This plate closes one end of a sand-filled 400 A fuse link and gives an insulated puller its hold: a T-shaped head 11 mm wide, on a neck of 7 mm at most, in metal up to 2 mm thick, its top 44 to 46 mm above the link's axis, pulled upward with 200 N while the blade adds 5 Nm. From that axis it meets a 66 mm square porcelain body with M4 threads at ±25 mm both ways, which wander 0.7 mm along the diagonals; an upright 6 × 35 mm blade through the centre; and a 45 mm copper disc, with a 13 mm round notch centred on its rim at each diagonal, clamped flat inside by M4 screws 10 mm either side of the blade's middle. Sand is poured through it 20 mm out on the lower left diagonal, where a 4.8 mm blind rivet then seals it, and 100,000 are needed a year for humid indoor switchboards.

Strength and a flat seat matter here, not conductivity, so I use 1.5 mm S235 steel. The head's neck is 6.5 mm wide: 200 / (6.5 × 1.5) = 21 MPa. The 5 Nm puts 50 N on each upper corner, 14 mm beyond the disc, and bends 20 mm of sheet to about 90 MPa. The head is symmetrical, so one plate serves both ends.

A round boss, 50 mm across and raised 0.5 mm, stiffens the sheet. The 45 mm disc seats inside it and covers the blade slot, which is 6.6 × 35.6 mm to leave 0.3 mm round the blade. The corner holes are 4.5 mm slots along the diagonals, with 0.7 mm of travel each way to follow the porcelain. The pouring hole is 4.9 mm, to suit the rivet.

A progressive die pierces, embosses and blanks it. Tumbling takes off the burrs, and zinc plating with yellow passivation deals with the humidity.

The model, in FreeCAD:

```python
"""End plate."""

import FreeCAD as App
import Part
from FreeCAD import Vector
from math import radians, sqrt, tan

CORNER_PITCH = 50
FIRING = 0.02  # scatter of the fired section, which slots in the plate take up
PLATE_T = 1.5
PLATE_W, PLATE_DROP = 66, 32
PLATE_R, EAVE_R = 11, 9
GABLE_ANGLE = 33  # top edge, from the shoulders down to the sides
SHOULDER_X, SHOULDER_H, SHOULDER_R = 14, 39, 4
NOTCH_H, NOTCH_R = 33, 2
NECK_W, NECK_H = 6.5, 38.5
LUG_W, LUG_H, LUG_R = 11, 44.5, 2  # T head for the PN2 fuse puller
LUG_FLARE = 2
BOSS_D, BOSS_H, BOSS_R = 50, 0.5, 0.75  # stiffens the plate; the disc seats in it metal to metal and shuts the slot
SLOT_PLAY, SLOT_R = 0.6, 0.6
CLEAR_D = 4.5  # clearance for M4
BLADE_SCREW_PITCH = 20
FILL_D, FILL_OFFSET = 4.9, 20  # sand filling hole, for a 4.8 rivet to ISO 15976
BLADE_T, BLADE_W = 6, 35
CORNER_RADIUS = CORNER_PITCH / sqrt(2)
BLADE_SCREWS = [(x * BLADE_SCREW_PITCH / 2, 0) for x in (-1, 1)]
FILL_HOLE = (-FILL_OFFSET / sqrt(2), -FILL_OFFSET / sqrt(2))  # on the diagonal, over a notch
EAVE_H = SHOULDER_H - (PLATE_W / 2 - SHOULDER_X) * tan(radians(GABLE_ANGLE))
PLATE_HALF = [  # x, y, corner radius
    (PLATE_W / 2, -PLATE_DROP, PLATE_R),
    (PLATE_W / 2, EAVE_H, EAVE_R),
    (SHOULDER_X, SHOULDER_H, SHOULDER_R),
    (NECK_W / 2, NOTCH_H, NOTCH_R),
    (NECK_W / 2, NECK_H, LUG_R),
    (LUG_W / 2, NECK_H + LUG_FLARE, LUG_R),
    (LUG_W / 2, LUG_H, LUG_R),
]
PLATE_OUTLINE = PLATE_HALF + [(-x, y, r) for x, y, r in reversed(PLATE_HALF)]

points = [Vector(x, y, 0) for x, y, r in PLATE_OUTLINE]
plate = Part.Face(Part.makePolygon(points + points[:1])).extrude(Vector(0, 0, PLATE_T))
for x, y, r in PLATE_OUTLINE:
    middle = Vector(x, y, PLATE_T / 2)
    corner = min(plate.Edges, key=lambda e: e.CenterOfMass.distanceToPoint(middle))
    plate = plate.makeFillet(r, [corner])

boss = Part.makeCone(BOSS_D / 2 + BOSS_H, BOSS_D / 2, BOSS_H)
plate = plate.fuse(boss.translated(Vector(0, 0, PLATE_T))).cut(boss)
boss_edges = [
    e
    for f in plate.Faces
    if isinstance(f.Surface, Part.Cone)
    for e in f.Edges
    if isinstance(e.Curve, Part.Circle)
]
plate = plate.makeFillet(BOSS_R, boss_edges)

slot_x, slot_y = BLADE_T + SLOT_PLAY, BLADE_W + SLOT_PLAY
blade_slot = Part.makeBox(slot_x, slot_y, PLATE_T + BOSS_H, Vector(-slot_x / 2, -slot_y / 2, 0))
blade_slot = blade_slot.makeFillet(SLOT_R, [e for e in blade_slot.Edges if e.BoundBox.ZLength > PLATE_T])
blade_screws = [Part.makeCylinder(CLEAR_D / 2, PLATE_T + BOSS_H, Vector(x, y, 0)) for x, y in BLADE_SCREWS]
fill_hole = Part.makeCylinder(FILL_D / 2, PLATE_T + BOSS_H, Vector(*FILL_HOLE, 0))

r = CLEAR_D / 2
inner = CORNER_RADIUS * (1 - FIRING)
outer = CORNER_RADIUS * (1 + FIRING)
slot_outline = [
    Part.LineSegment(Vector(inner, -r, 0), Vector(outer, -r, 0)),
    Part.Arc(Vector(outer, -r, 0), Vector(outer + r, 0, 0), Vector(outer, r, 0)),
    Part.LineSegment(Vector(outer, r, 0), Vector(inner, r, 0)),
    Part.Arc(Vector(inner, r, 0), Vector(inner - r, 0, 0), Vector(inner, -r, 0)),
]
corner_slot = Part.Face(Part.Wire([c.toShape() for c in slot_outline])).extrude(Vector(0, 0, PLATE_T + BOSS_H))
corner_slots = [corner_slot.rotated(Vector(0, 0, 0), Vector(0, 0, 1), a) for a in (45, 135, 225, 315)]

result = plate.cut([blade_slot, *blade_screws, fill_hole, *corner_slots])
Part.show(result)
```
